On the flank of a robotic mower, this housing covers the motor that swings the edge trimmer, and carries the trimmer's arm.

Datum: the upright swing axis; y toward the trimmer head, z up from the lawn, in mm.

- Floor plate: top at z = 138, up to 70 wide, from y = -35 to 87. Screws come up through it at (±26,80).
- Motor inside: 40 wide, from y = -30 to 60, top at z = 188. The plate under it, at z = 156 to 158, is 64 wide from y = 35 to 61.
- Arm: 44 wide, it lies on the housing at z = 186 from y = 64 outward, with threads in its underside at (±11,77). A cable passes up at (0,77).
- Covers: a top plate lies at z = 202, with 2.9 mm thread-forming screws at (±19,18) and (0,-14). A side cover lies on the flank at x = -35, with M2.5 screws at (y,z) = (41,138), (41,188) and (80,156).
- The fixed base below ends at z = 128; the housing swings over it by 90°.
- A front tyre runs 53 ahead of the axis.
- If the head snags, 225 N pulls along the arm at z = 50.
- Hosed down; 3,000 a year.

The snag decides the inside. At the arm's seat it makes 225 N × 136 mm = 31 N·m, at the floor 225 × 88 = 20 N·m, and each joint has only two screws.

From the arm's seat, therefore, two ribs run down to the floor plate, through the screw bosses. They bear from y = 72 to 87, before and behind the floor screws at y = 80. With a lever of 7 to 8 mm each screw pulls up to 1.5 kN, and the arm's screws, 13 mm from the seat's edge, see 1.2 kN. Threads in aluminium stand it; in plastic they would have little in hand.

So the housing is a die casting in A380, powder coated, with a 2.6 mm wall. The top is at z = 202, to clear the motor, and steps down to 186 for the arm. The round front end keeps within 39 mm of the axis and clears the tyre. The lower edge at z = 130 passes 2 mm over the base and overlaps the floor plate's edge, which sheds water.

Round the motor the inside is close. The riser of the step can't move outward, as the arm begins 1 mm beyond it. As thick as the other walls, it would pass 0.2 mm from the motor's end, and casting tolerance and powder take up more than that. So it is thinned from inside to 2.1 mm, which leaves 0.8 mm; the arm's seat keeps its 2.6 mm.

At z = 158 the side walls stand 64.03 mm apart, which is too tight for a motor plate of 64 mm. The plate's designer is therefore asked to narrow it to 62 mm before the housing is made. That leaves 1 mm at each side, and 2 mm of the plate outside its holes.

CAD program (CadQuery, mm):

```python
"""Trimmer housing."""

import math
import cadquery as cq

DRAFT = 1
PILOT = 3.1
CLEAR = 4.4
SWIVEL_DECK = 57
FLOOR = 128
SMALL_GROMMET_D = 9
TRIMMER_FLOOR = 81
TRIMMER_PLAN = [(-38, -38, 36), (38, -38, 36), (38, 22, 10), (35, 32, 10), (35, 90, 4), (-35, 90, 4), (-35, 32, 10), (-38, 22, 10)]
TRIMMER_DECK, TRIMMER_TOP, TRIMMER_STEP = TRIMMER_FLOOR + SWIVEL_DECK, 202, 186
HOUSING_SCREWS = [(-26, 80), (26, 80)]
TOP_PLATE_SCREWS = [(-19, 18), (19, 18), (0, -14)]
ARM_SCREWS = [(-11, 77), (11, 77)]
HOUSING_RIB = (21, 25.5, 71, 88.5)
UP = cq.Vector(0, 0, 1)


def tan(degrees):
    return math.tan(math.radians(degrees))


def rect(x0, x1, y0, y1, r=0):
    return [(x0, y0, r), (x1, y0, r), (x1, y1, r), (x0, y1, r)]


def outline(points, z=0, inset=0):
    """A closed wire through corners (x, y, radius), moved inward by inset."""
    corners = [cq.Vector(x, y, z) for x, y, _ in points]
    turn = math.copysign(1, sum(a.cross(b).z for a, b in zip(corners, corners[1:] + corners[:1])))
    arcs = []
    for k, p in enumerate(corners):
        a, b = (p - corners[k - 1]).normalized(), (corners[(k + 1) % len(corners)] - p).normalized()
        p = p + UP.cross(a + b) * (turn * inset / (1 + a.dot(b)))
        r = points[k][2]
        if r:
            r, half = max(r - math.copysign(1, a.cross(b).z * turn) * inset, 0.4), a.getAngle(b) / 2
            reach = r * math.tan(half)
            arcs.append([p - a * reach, p + (b - a).normalized() * (r * (1 / math.cos(half) - 1)), p + b * reach])
        else:
            arcs.append([p])
    edges = []
    for arc, after in zip(arcs, arcs[1:] + arcs[:1]):
        if len(arc) > 1:
            edges.append(cq.Edge.makeThreePointArc(*arc))
        edges.append(cq.Edge.makeLine(arc[-1], after[0]))
    return cq.Wire.assembleEdges(edges)


def stack(*wires):
    """A loft through outlines, straight from each to the next."""
    return cq.Solid.makeLoft(list(wires), True)


def prism(points, z0, z1, draft=DRAFT):
    """The outline at z0, leaning in by draft on its way to z1."""
    return stack(outline(points, z0), outline(points, z1, abs(z1 - z0) * tan(draft)))


def posts(spots, d, z0, z1, draft=DRAFT):
    """Round bosses or cores, d across at the tip z1 and wider toward the root z0."""
    height = abs(z1 - z0)
    way = cq.Vector(0, 0, math.copysign(1, z1 - z0))
    return cq.Workplane(obj=cq.Compound.makeCompound([
        cq.Solid.makeCone(d / 2 + height * tan(draft), d / 2, height, cq.Vector(x, y, z0), way) for x, y in spots
    ]))


BASE_TOP = FLOOR


def body(inset, z0):
    return cq.Workplane(obj=stack(
        outline(TRIMMER_PLAN, z0, inset),
        outline(TRIMMER_PLAN, TRIMMER_TOP - 4 - inset / 2, inset + 0.9),
        outline(TRIMMER_PLAN, TRIMMER_TOP - inset, inset + 3.6),
    ))


def side(drop, riser=0):
    return (
        cq.Workplane("YZ", origin=(-50, 0, 0))
        .polyline([(-50, 100), (100, 100), (100, TRIMMER_STEP - drop), (63 - riser, TRIMMER_STEP - drop),
                   (62 - riser, TRIMMER_TOP + 5 - drop), (-50, TRIMMER_TOP + 5 - drop)])
        .close()
        .extrude(100)
    )


def shoulders(drop):
    block = prism(rect(-37 - drop, 37 + drop, -20, 70), 40, -drop, 2)
    return cq.Workplane(obj=cq.Compound.makeCompound([
        block.moved(cq.Location(cq.Plane((s * 60, 56, TRIMMER_TOP), (1, 0, 0), (0, 1, 1)))) for s in (1, -1)
    ]))


def make_trimmer_housing_casting():
    low = BASE_TOP + 2
    # the step's riser is thinner, to clear the motor's end
    cavity = body(2.6, low - 1).intersect(side(2.6, 2)).cut(shoulders(2.8))
    rib = cq.Workplane(obj=prism(rect(*HOUSING_RIB, 1.3), TRIMMER_STEP - 1, TRIMMER_DECK)).cut(shoulders(1.5))
    return (
        body(0, low)
        .intersect(side(0))
        .cut(shoulders(0))
        .cut(cavity)
        .union(posts(HOUSING_SCREWS, 8, TRIMMER_STEP - 1, TRIMMER_DECK).cut(shoulders(1)))
        .union(posts(TOP_PLATE_SCREWS, 6.5, TRIMMER_TOP - 1, TRIMMER_TOP - 8))
        .union(rib)
        .union(rib.mirror("YZ"))
        .cut(posts(HOUSING_SCREWS, PILOT + 0.1, TRIMMER_DECK - 0.5, TRIMMER_DECK + 11, 0.8))
        .cut(posts(HOUSING_SCREWS, 3.6, TRIMMER_STEP + 1, TRIMMER_DECK + 20, 1))
        .cut(posts(TOP_PLATE_SCREWS, 2.5, TRIMMER_TOP + 1, TRIMMER_TOP - 9, 0.8))
        .cut(posts(ARM_SCREWS, CLEAR, TRIMMER_STEP - 4, TRIMMER_STEP + 1, 2))
        .cut(posts([(0, 77)], SMALL_GROMMET_D - 0.1, TRIMMER_STEP - 4, TRIMMER_STEP + 1, 2))
    )


FLANK = cq.Plane((-35, 0, BASE_TOP + 2), (0, -1, 0), (-68, 0, 0.9))  # the housing's outer side: x forward, y up
SIDE_COVER_SCREWS = [(-41, 8), (-41, 58), (-80, 26)]


def side_cover_taps():
    return cq.Workplane(FLANK).workplane(offset=1).pushPoints(SIDE_COVER_SCREWS).circle(2.5 / 2).extrude(-(1 + 3.5))


def make_trimmer_housing():
    return make_trimmer_housing_casting().cut(side_cover_taps())


result = make_trimmer_housing()
```
